- Props a horizontal arm against its upright. Arm and upright are both 180 mm square tubes with 6 mm walls.
- Datum: the inner corner where the upright's front face meets the arm's underside.
- Load on the arm: 11.8 kN at 1,250 from the upright's face and 3.9 kN at 780, together 17.8 kN m at the corner.
- Keep clear: a carried sheet passes more than 490 out and 320 below the arm. Its carrying frame passes more than 600 out.
- The seams in the corner must stay within reach of a welding torch.
- 160 a year, indoors.

If the brace alone takes the 17.8 kN m, its lever decides the force. A centreline of 540 at 35 degrees meets the upright 310 below the corner and the arm 442 out. Its lever is 310 x cos 35° = 254, so it carries 70 kN in compression.

The same 180 x 180 x 6 section as its neighbours has about 4,080 mm², which gives 17 MPa. Strength would allow less, but equal width lets side walls meet side walls, and one tube size serves all three parts. S355 is sawn at both ends, 35 degrees from square at the upright and 55 at the arm, with no other work.

The brace leaves an open triangle about 285 long and 200 high for the torch. It ends 599 out along the arm, and 490 out its lower edge is only 77 below the arm, so sheet and frame pass freely.

The model, in CadQuery:

```python
"""Knee brace, drawn along Z about the middle of its centreline. The upright is at the -Z end, the arm at the +Z end, and the corner between them at X 254, Z -92."""

from math import radians, tan
import cadquery as cq

COLUMN = (180, 180, 6)
KNEE_LENGTH, KNEE_SLOPE = 540, 35


def stock(section, length):
    """A length of cold-formed tube (EN 10219), centred on the origin."""
    w, h, wall = section
    bore = cq.Workplane("XY").box(w - 2 * wall, h - 2 * wall, length).edges("|Z").fillet(wall)
    return cq.Workplane("XY").box(w, h, length).edges("|Z").fillet(2 * wall).cut(bore)


def mitred(section, length, start, end):
    w, h, _ = section
    rise_start, rise_end = w * tan(radians(start)), w * tan(radians(end))
    side = (
        cq.Workplane("XZ")
        .polyline([
            (-w, -length / 2 - rise_start),
            (w, -length / 2 + rise_start),
            (w, length / 2 + rise_end),
            (-w, length / 2 - rise_end),
        ])
        .close()
        .extrude(h, both=True)
    )
    return stock(section, length + 4 * w).intersect(side)


result = mitred(COLUMN, KNEE_LENGTH, KNEE_SLOPE, KNEE_SLOPE - 90)
```
